The rear half of a cord reel's 34 mm round case carries the mechanism; the datum is the centre of its back, with z forward and the cord leaving toward -y. The front half meets it at z 5.25 with a 32.1 mm bore, a ceiling at z 9.3 and a 4.8 mm key at -y, and between them a 0.7 mm cord runs to a 7.4 mm stop resting at y -18.5. It carries a 29.2 mm spool from z 2.8 to 9 with a 4.2 mm hub 1.2 mm deep, a 0.1 mm spring tang across the axis above z 4, and a clip leg 10 mm wide at z 1 to 1.4, which ends at y 3.6, has a 4.8 x 2.4 mm window from y 5.4 and leaves through the back beyond y 12; the cord pulls 30 N, the clip's tongue 9 N, and 500,000 are needed yearly.

Half a million a year points to an ABS moulding, parted at the seam and free of slides. A 4 mm post rises from a 7 mm shoulder at z 2.8. Its 1.2 mm slot for the tang starts at z 4, so the spool's hub runs on solid post. The bore leaves the spool about 0.3 mm, less than the cord's thickness.

A lip of 32 mm centres the front half and has a 5 mm gap for its key. Outside it a ridge 0.3 mm high melts in ultrasonic welding. The half outlet has 1.5 mm radii at both ends, to spare the cord.

The clip's notch is open to the back from y 9 and its roof begins at y 10.2, so the mould can shut through the notch. A ramped pip catches the clip's window. The leg pushes the floor down and the roof up, so 0.9 mm rails tie them together on both sides, and the notch's corners are rounded to 1 mm.

The part in CadQuery (millimetres):

```python
"""Back shell."""

import cadquery as cq
from math import radians, sqrt, tan

CASE_R = 17
CASE_H = 10.5
WALL = 1.2
THIN_WALL = 1
EDGE_R = 1.2
INSIDE_R = 0.4
BORE_R = 14.9
SEAM, CEILING = CASE_H / 2, CASE_H - WALL
DRAFT = 1  # degrees
NECK_D, NECK_END = 8.2, 18.5
LIP_R = 16
LIP_TOP = CEILING - 0.3
KEY_W = 5
RIDGE_R, RIDGE_W, RIDGE_H = 16.5, 0.5, 0.3  # energy director, drawn as moulded: it melts into the cover when the seam is welded ultrasonically
PORT_D, PORT_FLARE = 1.2, 1.5
POST_D, POST_SLOT, POST_LEAD, BOSS_D = 4, 1.2, 0.3, 7
END_PLAY = 0.3
SPOOL_H, FLANGE_T = 6.2, 1.2
SPOOL_Z = CEILING - END_PLAY - SPOOL_H
CLIP_T = 0.4
CLIP_W = 10
CLIP_END = BOSS_D / 2 + 0.1
PIP_W, PIP_L, PIP_H, PIP_Y = 4, 2.2, 0.5, 5.4
NOTCH_W, NOTCH_H, NOTCH_Y = CLIP_W + 0.3, THIN_WALL + CLIP_T + 0.05, 9  # the notch's roof holds the flat of the short leg down
NOTCH_R, RAIL_T, RAIL_RAMP = 1, 0.9, (2, 8)  # a rail each side of the bed takes the clip's leverage past the notch's round corners
ROOF_Y, ROOF_TOP = NOTCH_Y + NOTCH_R + 0.2, THIN_WALL + NOTCH_H
LOW = (True, True, False)
SLOPE = tan(radians(DRAFT))


def neck():
    """The round neck that the bob rests on, and the port through it, which is a trumpet at both ends."""
    r, mouth = PORT_D / 2, 0.2 - BORE_R
    rim = r + PORT_FLARE
    section = (
        cq.Sketch()
        .polygon([(0, -LIP_R), (0, -NECK_END), (rim, -NECK_END), (NECK_D / 2, 0.1 - NECK_END), (NECK_D / 2, -LIP_R), (0, -LIP_R)])
        .vertices(cq.selectors.NearestToPointSelector((NECK_D / 2, 0.1 - NECK_END, 0)))
        .fillet(0.5)
    )
    boss = (
        cq.Workplane("XY", origin=(0, 0, SEAM))
        .placeSketch(section)
        .revolve(360, (0, 0, 0), (0, 1, 0))
        .cut(cq.Workplane("XY").circle(CASE_R - 0.6).extrude(CASE_H))
    )
    bend = PORT_FLARE * (1 - sqrt(0.5))  # inset of the middle of each flare's arc
    port = (
        cq.Workplane("XY", origin=(0, 0, SEAM))
        .moveTo(rim, mouth)
        .lineTo(0, mouth)
        .lineTo(0, -NECK_END - 1)
        .lineTo(rim, -NECK_END - 1)
        .lineTo(rim, -NECK_END)
        .threePointArc((r + bend, bend - NECK_END), (r, PORT_FLARE - NECK_END))
        .lineTo(r, mouth - PORT_FLARE)
        .threePointArc((r + bend, mouth - bend), (rim, mouth))
        .close()
        .revolve(360, (0, 0, 0), (0, 1, 0))
    )
    return boss, port


def clip_notch():
    """The recess in the shell's back that the clip slides in through."""
    return (
        cq.Workplane("XY", origin=(0, NOTCH_Y, 0))
        .box(NOTCH_W, CASE_R, NOTCH_H, centered=(True, False, False))
        .edges("|Z")
        .fillet(NOTCH_R)
    )


boss, port = neck()
post_r, post_top, boss_r = POST_D / 2, CEILING - 0.1, BOSS_D / 2
section = (
    cq.Sketch()
    .polygon([
        (0, SPOOL_Z - WALL), (boss_r - WALL, SPOOL_Z - WALL), (boss_r - 1, 0), (CASE_R - SEAM * SLOPE, 0), (CASE_R, SEAM),
        (RIDGE_R + RIDGE_W / 2, SEAM), (RIDGE_R, SEAM + RIDGE_H), (RIDGE_R - RIDGE_W / 2, SEAM),
        (LIP_R, SEAM), (LIP_R - 0.04, LIP_TOP), (BORE_R + 0.04, LIP_TOP), (BORE_R - 0.04, WALL), (boss_r, WALL), (boss_r - 0.05, SPOOL_Z),
        (post_r, SPOOL_Z), (post_r - 0.08, post_top - 2 * POST_LEAD), (post_r - POST_LEAD, post_top), (0, post_top),
        (0, SPOOL_Z - WALL),
    ])
    .vertices(cq.selectors.NearestToPointSelector((CASE_R - SEAM * SLOPE, 0, 0)))
    .fillet(EDGE_R)
    .reset()
    .vertices(cq.selectors.NearestToPointSelector((BORE_R, WALL, 0)))
    .fillet(INSIDE_R)
)
shell = cq.Workplane("XZ").placeSketch(section).revolve(360, (0, 0, 0), (0, 1, 0))

above_seam = cq.Workplane("XY", origin=(0, 0, SEAM)).box(3 * CASE_R, 3 * CASE_R, CASE_H, centered=LOW)
shell = shell.union(boss.cut(above_seam)).cut(port)

# slot for the spring's tang, with a lead-in
half, root = POST_SLOT / 2, SPOOL_Z + FLANGE_T
slot = (
    cq.Workplane("YZ")
    .polyline([
        (half, root), (half + 0.05, post_top - 2 * POST_LEAD), (half + POST_LEAD, post_top),
        (-half - POST_LEAD, post_top), (-half - 0.05, post_top - 2 * POST_LEAD), (-half, root),
    ])
    .close()
    .extrude(POST_D, both=True)
)
shell = shell.cut(slot)

# gap in lip and ridge for the cord and the cover's key
shell = shell.cut(cq.Workplane("XY", origin=(0, -LIP_R, SEAM)).box(KEY_W, 4, SEAM, centered=LOW))

# bed for the clip's short leg
bed = (
    cq.Workplane("XY", origin=(0, CLIP_END - 0.05, THIN_WALL))
    .box(NOTCH_W, NOTCH_Y, WALL - THIN_WALL, centered=(True, False, False))
)
shell = shell.cut(bed)

# roof over the notch
roof = (
    cq.Workplane("XY", origin=(0, ROOF_Y, THIN_WALL))
    .box(NOTCH_W + 2 * WALL, CASE_R, NOTCH_H, centered=(True, False, False))
    .intersect(cq.Workplane("XY").circle(LIP_R).extrude(CASE_H))
)
shell = shell.union(roof).cut(clip_notch())

# rails, which rise from the floor to the roof
rail = (
    cq.Workplane("YZ", origin=(NOTCH_W / 2, 0, 0))
    .polyline([(RAIL_RAMP[0], WALL), (ROOF_Y, WALL), (ROOF_Y, ROOF_TOP), (RAIL_RAMP[1], ROOF_TOP)])
    .close()
    .extrude(RAIL_T)
)
shell = shell.union(rail).union(rail.mirror("YZ"))

# ramped pip that catches the clip
pip = (
    cq.Workplane("YZ")
    .polyline([(PIP_Y, THIN_WALL), (PIP_Y + PIP_L, THIN_WALL), (PIP_Y + 0.5, THIN_WALL + PIP_H), (PIP_Y, THIN_WALL + PIP_H)])
    .close()
    .extrude(PIP_W / 2, both=True)
)
shell = shell.union(pip)

result = shell
```
